- Job: lowest member of a quadcopter's frame. It clamps four 6 mm thick arms from below, against a deck with the same four lobes, and carries nose and tail.
- Datum: x = 0 on the centre line, nose toward -y, mm.
- M3 screws from below at (±45.1, -78.2), (±42, 38.1), (0, -55), (0, 29.5), (±15.25, -45.5), (±15.25, -15), (±14.2, -74.3), (±14.2, 10), (±8.6, 90.7), (±14.2, -114.3), (±12, 52.5).
- Spare board pattern: M2 on a 20 mm square round (0, -30.25).
- 2 mm dowels reach 2 mm down into it at (±13.8, -119) and mustn't fall through.
- Three LEDs above shine down at x 3.3, y -34.5, -29 and -23.5. The electronics need air from below.
- A capacitor's cradle lies flat on it over x ±7.75, from y 47 to 70.7.
- A tail cover leaves ±12.5 at y 95.3, ±10.3 at 117.7, and ends at 121.
- Load at each motor, upward, about 95 mm outside the clamp: 25 N in flight, 44 N in a hard landing on two feet.
- Outdoors, -20 to 40 °C; low cost. 2,000 a year.

Everything here is a hole pattern in one plane, so I rout the plate from 3 mm phenolic laminate. It needs no mould, is cheap and doesn't conduct.

The outline follows the load. Four lobes reach out under the arms past their outer screws, to about 108 mm across. The load lifts the motors, so beyond its screw each arm bears on the deck above, and its inner end bears on this plate. The plate's own lobes seat the screws and take knocks from above. Behind them the plate narrows to a tail that fits inside the cover. It is about 245 mm long.

The twenty M3 holes are 3.2 mm and the spare M2 holes 2.2 mm. The dowel sockets are 2.1 mm wide and 2.3 mm deep. That clears the dowel's end and leaves 0.7 mm of floor to hold it.

Seven slots, 1.6 mm wide, let in air, and three of them lie under the LEDs. I keep them short, 3.2 to 5.6 mm, so the middle of the plate stays whole. The two rear slots lie at (±4.9, 44), where they end 1 mm short of the capacitor's cradle. At y 47.8, only 3.8 mm further back, the cradle would cover about three quarters of each. The outline's corners are rounded at 1.3 mm.

CAD program (CadQuery, mm):

```python
"""Bottom plate."""

from math import cos, radians, sin
import cadquery as cq

PLATE_T = 3
M2_CLEAR = 2.2
M3_CLEAR = 3.2
CORNER_R = 1.3  # routed corners
FRONT = ((142.5, -98), -11.5, -1)
REAR = ((127.5, 98), 35, 1)
ARM_NECK_U, ARM_NECK_HALF, ARM_TAPER = -14, 5.4, 0.029
FRONT_LOBE_U, REAR_LOBE_U, LOBE_NOSE, LOBE_NOSE_HALF, LOBE_SCREW_IN = -96, -101, 5, 3.7, 3.4
POST_X = 14.2
CHEEK_SCREW, FRONT_POST, MID_POST, REAR_POST = (POST_X, -114.3), (POST_X, -74.3), (POST_X, 10), (8.6, 90.7)
KEY_SCREWS = [(0, -55), (0, 29.5)]
CRADLE_SCREW = (12, 52.5)
STACK_Y, STACK_PITCH, SMALL_STACK_PITCH = -30.25, 30.5, 20  # 30.5 and 20 mm flight stack patterns
NOSE_HALF, WAIST_HALF, WAIST_Y, HIP_X, HIP_Y, DECK_END = 17, 26.3, (-66.2, -0.5), 22.8, 4.8, 39.5
PLATE_NOSE = [(7.5, -124), (9.5, -121.3), (NOSE_HALF, -121.3)]
PLATE_TAIL = [(19.6, DECK_END), (14.7, 93.5), (12.2, 95), (10, 117.5), (0, 120.8)]
VENT_W = 1.6
VENTS = [((-2.5, -31.7), 5.6, 0), ((-2.5, -27.7), 5.6, 0), ((3.3, -34.5), 3.2, 0), ((3.3, -29), 3.2, 0), ((3.3, -23.5), 3.2, 0),
         ((4.9, 44), 4.4, 55), ((-4.9, 44), 4.4, -55)]  # centre, length, angle; the last two end short of the capacitor's cradle
DOWEL = (13.8, -119)
DOWEL_SOCKET = (2.1, 2.3)


def twins(*places):
    return [(side * x, y) for x, y in places for side in (1, -1)]


def whole(half):
    """A symmetric outline from its left half."""
    return [*half, *((-x, y) for x, y in reversed(half) if x)]


def square(y, pitch):
    return twins((pitch / 2, y - pitch / 2), (pitch / 2, y + pitch / 2))


def on_arm(arm, u, v=0):
    (x, y), sweep, hand = arm
    c, s = cos(radians(sweep)), sin(radians(sweep))
    return x + u * c - hand * v * s, y + u * s + hand * v * c


def arm_edge(arm, u, side):
    return on_arm(arm, u, side * (ARM_NECK_HALF + (ARM_NECK_U - u) * ARM_TAPER))


def edge_at(arm, side, axis, value):
    """Where an arm's edge reaches an x (axis 0) or a y (axis 1)."""
    a, b = arm_edge(arm, 0, side), arm_edge(arm, -1, side)
    return arm_edge(arm, -(value - a[axis]) / (b[axis] - a[axis]), side)


def lobe(arm, u):
    """End of the lobe that clamps an arm, from its front edge round to its rear edge."""
    aft = arm[2]
    return [arm_edge(arm, u, -aft), on_arm(arm, u + LOBE_NOSE, -aft * LOBE_NOSE_HALF), on_arm(arm, u + LOBE_NOSE, aft * LOBE_NOSE_HALF), arm_edge(arm, u, aft)]


FRONT_LOBE_SCREW, REAR_LOBE_SCREW = on_arm(FRONT, FRONT_LOBE_U - LOBE_SCREW_IN), on_arm(REAR, REAR_LOBE_U - LOBE_SCREW_IN)
ARM_SCREWS = [*twins(FRONT_LOBE_SCREW, REAR_LOBE_SCREW), *KEY_SCREWS]
STACK_SCREWS = square(STACK_Y, STACK_PITCH)
SHORT_POSTS = twins(FRONT_POST, MID_POST)
LONG_POSTS = twins(REAR_POST)
CLAMP_HALF = [edge_at(FRONT, 1, 0, NOSE_HALF), *lobe(FRONT, FRONT_LOBE_U), edge_at(FRONT, -1, 0, WAIST_HALF), (WAIST_HALF, WAIST_Y[1]), (HIP_X, HIP_Y),
              edge_at(REAR, -1, 0, HIP_X), *lobe(REAR, REAR_LOBE_U), edge_at(REAR, 1, 1, DECK_END)]

points = whole([*PLATE_NOSE, *CLAMP_HALF, *PLATE_TAIL])
outline = cq.Sketch().polygon([*points, points[0]]).vertices().fillet(CORNER_R).reset()

piece = (
    cq.Workplane("XY")
    .placeSketch(outline)
    .extrude(PLATE_T)
    .faces(">Z")
    .workplane(origin=(0, 0, PLATE_T))
    .pushPoints([*ARM_SCREWS, *STACK_SCREWS, *SHORT_POSTS, *LONG_POSTS, *twins(CHEEK_SCREW, CRADLE_SCREW)])
    .hole(M3_CLEAR)
    .pushPoints(square(STACK_Y, SMALL_STACK_PITCH))
    .hole(M2_CLEAR)
    .pushPoints(twins(DOWEL))
    .hole(*DOWEL_SOCKET)
)
for centre, length, angle in VENTS:
    piece = piece.pushPoints([centre]).slot2D(length, VENT_W, angle)

result = piece.cutThruAll()
```
